This is the central body of a small servo. It holds motor, potentiometer and gear pin in line, between two covers of 22.5 x 12 mm. x runs from the body's middle, z from its lower rim.

- Upper cover seats at z 10.3. Locate both covers. The lower one's two pegs, 1 x 0.85 mm and 0.85 high, enter at x -9.65, y ±2.28.
- Motor: x 5.6, 10 mm round, 8 mm over flats across x. Its face stops at z 8.15; nose 3.4 x 0.5 mm.
- Potentiometer: x -5.3, 8.5 x 3.4 mm, same stop. Bush 2.4 mm, 1.05 high; peg 1 mm, 0.8 high, at x -8.5.
- Steel pin: 1 mm, x 0.3, lower end at z 6.15. Side load 11 N.
- First gear on the pin: underside z 9.45, radius 4.52. Second gear at x -5.3: underside z 10.55. Both need thrust faces with 0.05 mm of float.
- Four 1.2 mm screws pass at x ±9.8, y ±4.55.
- See-through blue; 1,000,000 a year.

Three axes have to keep their centres, so I put all their seats in one 1.05 mm deck, where one piece of mould steel forms them. Clear blue polycarbonate, injection moulded, gives the look and a stiff deck. The open rim is the parting line, and the walls have half a degree of draft.

The noses of motor and potentiometer sit in the deck with 0.01 mm of play. Crush ribs, four and three, are bitten 0.045 mm deep and hold both without screws. The motor's pocket has flats to take its torque.

The pin goes 3.25 mm into a blind six-sided seat, 0.98 mm across flats. The flats grip it without stretching the 2.4 mm boss all round. That boss stands 0.2 mm above the deck and carries the first gear. A ring 1.3 mm high carries the second; it is cut open toward the pin, which leaves 0.48 mm to the first gear's rim.

Two lips locate the upper cover. The web between the rooms runs on as a tongue into the lower one.

The model, in build123d:

```python
"""Middle case. z = 0 is the open rim; the deck closes the top."""

from math import radians, tan
from build123d import *

CASE_L = 22.5
CASE_W = 12
CORNER_R = 0.5
BOTTOM_H, MIDDLE_H, TOP_H, TURRET_H = 5.7, 10.3, 6.7, 4
WALL, DRAFT, INSIDE_R = 1.05, 0.5, 0.27
SEAM_Z = BOTTOM_H + MIDDLE_H
DECK_SUNK = 1.1  # below the middle case's upper rim
DECK_Z, ROOF_Z = SEAM_Z - DECK_SUNK, SEAM_Z + TOP_H + TURRET_H
SCREW_X = 9.8
SCREW_Y = 4.55
POST_R, MIDDLE_POST_R = 1.5, 1.8  # round the screws, in the covers and in the middle case
SCREW_HOLE = 1.3
LIP_H = 0.85
LIP_T = 0.9
LIP_L = 5.4
LIP_LEAD = 10
PEG_PLAY = 0.05  # of the tongue and the pegs that locate the bottom cover
CORNERS = [(sx * SCREW_X, sy * SCREW_Y) for sx in (-1, 1) for sy in (-1, 1)]
OUTPUT_X = -5.3
CENTRES, MOTOR_CENTRES = 5.6, 5.3  # from the gear pin to the output and to the motor
PIN_X = OUTPUT_X + CENTRES
MOTOR_X = PIN_X + MOTOR_CENTRES
WIDTHS = [0.8, 1.1, 2.3, 4.2]  # of the wheels
LEAD_IN = 0.2  # of the small bores
RUN = 0.03
SNUG = 0.01
FLAT_TIGHT = 0.02
FLOAT, WHEEL_GAP = 0.05, 0.3  # between faces that bear on each other, and between wheels that pass
PIN_D, PIN_L, PIN_SEAT_R, PIN_SKIN = 1, 14, 1.2, 0.6  # and the roof over the pin's seat
PIN_ROOM = 0.25  # over the pin's end, so that the cover seats on its rim
PIN_Z = ROOF_Z - PIN_SKIN - PIN_ROOM - PIN_L
BITE = 0.045
GEAR1_SEAT, GEAR2_SEAT_R, GEAR2_SEAT_X = 0.2, 2.3, 0.7  # bosses above the deck
GEAR1_Z = DECK_Z + GEAR1_SEAT + FLOAT
GEAR2_Z = GEAR1_Z + WIDTHS[0] + WHEEL_GAP
GEAR2_SEAT = GEAR2_Z - FLOAT - DECK_Z
MOTOR_D = 10
MOTOR_FLATS = 8
NOSE_D = 3.4
POT_D = 8.5
POT_H = 3.4
POT_BUSH_D = 2.4
POT_PEG_D = 1
POT_PEG_X = -3.2
UNDER_DECK = DECK_Z - WALL
POCKET = 0.22  # the motor's play at the pocket's mouth; the draft leaves 0.08 of it under the deck
CRUSH_W, CRUSH_LEAD, MOTOR_CRUSH_L = 1.05, 1, 4.5  # ribs that grip motor and potentiometer, and the length of their ramps
UP = (Align.CENTER, Align.CENTER, Align.MIN)
DOWN = (Align.CENTER, Align.CENTER, Align.MAX)


def flatted(diameter, flats):
    """A circle with two flats across x: the motor and its pocket."""
    with BuildSketch(mode=Mode.PRIVATE) as outline:
        Circle(diameter / 2)
        Rectangle(flats, 2 * diameter, mode=Mode.INTERSECT)
        fillet(outline.vertices().filter_by(lambda v: abs(v.Y) > 0.1), 0.8)
    return outline.sketch


def corner_blocks(radius):
    """The case's four corners, from that radius inside each screw outward."""
    with BuildSketch(mode=Mode.PRIVATE) as outline:
        with GridLocations(2 * (SCREW_X + 3 - radius), 2 * (SCREW_Y + 3 - radius), 2, 2):
            RectangleRounded(6, 6, radius)
    return outline.sketch


def room(post_r=POST_R, wall=WALL):
    """The inside of each case part at its rim: the walls, and a post in each corner."""
    with BuildSketch(mode=Mode.PRIVATE) as outline:
        Rectangle(CASE_L - 2 * wall, CASE_W - 2 * wall)
        add(corner_blocks(post_r), mode=Mode.SUBTRACT)
    return outline.sketch


def drafted(outline, height):
    """A room on z = 0: its walls lean in by the draft, and meet each other and the ceiling in a radius."""
    with BuildPart(mode=Mode.PRIVATE) as prism:
        extrude(outline, amount=height)
        draft(prism.faces().filter_by(Axis.Z, reverse=True), Plane.XY, DRAFT)
        fillet(prism.edges().filter_by(lambda edge: edge.center().Z > 0.1), INSIDE_R)
    return prism.part


def lips(play=0.0):
    """On the middle case's end walls; with play, their pockets in the top cover, which open into the gear room."""
    inward = WALL if play else 0
    with BuildSketch(mode=Mode.PRIVATE) as outline:
        with GridLocations(CASE_L - 2 * WALL + LIP_T + play - inward, 0, 2, 1):
            RectangleRounded(LIP_T + play + inward, LIP_L + 2 * play, 0.3)
    return outline.sketch


def crush_rib(face, wall, length):
    """It hangs from z = 0 and reaches from the wall at x = wall into the face at x = face, with a ramp at its lower end."""
    crest = face - BITE
    with BuildPart(mode=Mode.PRIVATE) as rib:
        with BuildSketch():
            with Locations((crest, 0)):
                SlotOverall(wall - crest + CRUSH_W, CRUSH_W, align=(Align.MIN, Align.CENTER))
            with Locations((wall, 0)):
                Rectangle(2 * CRUSH_W, 2 * CRUSH_W, align=(Align.MIN, Align.CENTER), mode=Mode.SUBTRACT)
        extrude(amount=-length - CRUSH_LEAD)
        with BuildSketch(Plane.XZ):
            Polygon((crest - LEAD_IN, CRUSH_LEAD - length), (crest - LEAD_IN, -length - CRUSH_LEAD), (crest + LEAD_IN, -length - CRUSH_LEAD), align=None)
        extrude(amount=CRUSH_W, both=True, mode=Mode.SUBTRACT)
    return rib.part


deck, ceiling = DECK_Z - BOTTOM_H, UNDER_DECK - BOTTOM_H
pin_seat = DECK_Z + GEAR1_SEAT - PIN_Z
web_x = MOTOR_X - (MOTOR_FLATS + POCKET + WALL) / 2
with BuildPart() as case:
    with BuildSketch():
        RectangleRounded(CASE_L, CASE_W, CORNER_R)
    extrude(amount=MIDDLE_H, taper=DRAFT)
    # The potentiometer's room and the motor's pocket, with a web between them
    with BuildSketch(mode=Mode.PRIVATE) as rooms:
        add(room(MIDDLE_POST_R))
        with Locations((MOTOR_X, 0)):
            Rectangle(CASE_L, CASE_W, align=(Align.MIN, Align.CENTER), mode=Mode.SUBTRACT)
            add(flatted(MOTOR_D + POCKET, MOTOR_FLATS + POCKET))
        with Locations((web_x, 0)):
            Rectangle(WALL, CASE_W, mode=Mode.SUBTRACT)
    add([drafted(face, ceiling) for face in rooms.faces()], mode=Mode.SUBTRACT)
    with BuildSketch(Plane.XY.offset(MIDDLE_H)):
        add(room(MIDDLE_POST_R, WALL + MIDDLE_H * tan(radians(DRAFT))))
    extrude(amount=-DECK_SUNK, mode=Mode.SUBTRACT)
    # The web runs on as a tongue into the bottom cover, and two lips enter the top cover
    with Locations((web_x, 0)):
        Box(WALL, CASE_W - 2 * WALL - 2 * PEG_PLAY, LIP_H, align=DOWN)
    chamfer(case.edges().group_by(Axis.Z)[0].filter_by(Axis.X), 0.3)
    with BuildSketch(Plane.XY.offset(MIDDLE_H)):
        add(lips())
    extrude(amount=LIP_H, taper=LIP_LEAD)
    # Motor and potentiometer are pressed up to the deck between crush ribs
    with Locations((MOTOR_X, 0, ceiling)):
        for across, first in ((MOTOR_FLATS, 0), (MOTOR_D, 90)):
            with PolarLocations(0, 2, first):
                add(crush_rib(across / 2, (across + WALL) / 2, MOTOR_CRUSH_L))
    with Locations((OUTPUT_X, 0, ceiling)):
        for angle, wall in ((-60, CASE_W / 2), (60, CASE_W / 2), (180, CASE_L / 2 + OUTPUT_X - WALL / 2)):
            add(crush_rib(POT_D / 2, wall, POT_H), rotation=(0, 0, angle))
    # The pin's boss carries gear 1; an open ring carries gear 2 and leaves room for gear 1's wheel
    with Locations((PIN_X, 0, deck + GEAR1_SEAT)):
        Cylinder(PIN_SEAT_R, pin_seat + WALL, align=DOWN)
    with BuildSketch(Plane.XY.offset(deck)):
        with Locations((OUTPUT_X, 0)):
            Circle(GEAR2_SEAT_R)
        with Locations((OUTPUT_X + GEAR2_SEAT_X, 0)):
            Rectangle(GEAR2_SEAT_R, 2 * GEAR2_SEAT_R, align=(Align.MIN, Align.CENTER), mode=Mode.SUBTRACT)
    extrude(amount=GEAR2_SEAT)
    # The pin is pressed to the floor of this seat; six flats grip it, so that the boss isn't stretched
    with BuildSketch(Plane.XY.offset(deck + GEAR1_SEAT)):
        with Locations((PIN_X, 0)):
            RegularPolygon((PIN_D - FLAT_TIGHT) / 2, 6, major_radius=False, rotation=30)
    extrude(amount=-pin_seat, mode=Mode.SUBTRACT)
    with Locations((PIN_X, 0, deck + GEAR1_SEAT)):
        Cone(PIN_D / 2 - 0.1, PIN_D / 2 + 0.15, 0.25, align=DOWN, mode=Mode.SUBTRACT)
    # Through the deck: the motor's nose, the potentiometer's bush, and the peg that clocks it
    for x, d in ((MOTOR_X, NOSE_D + SNUG), (OUTPUT_X, POT_BUSH_D + SNUG), (OUTPUT_X + POT_PEG_X, POT_PEG_D + RUN)):
        with Locations((x, 0, ceiling)):
            Cylinder(d / 2, WALL + GEAR2_SEAT, align=UP, mode=Mode.SUBTRACT)
            Cone((d + LEAD_IN) / 2, (d - LEAD_IN) / 2, LEAD_IN, align=UP, mode=Mode.SUBTRACT)
    with Locations(CORNERS):
        Cone(SCREW_HOLE / 2 + MIDDLE_H * tan(radians(DRAFT)), SCREW_HOLE / 2, MIDDLE_H, align=UP, mode=Mode.SUBTRACT)

result = case.part
```
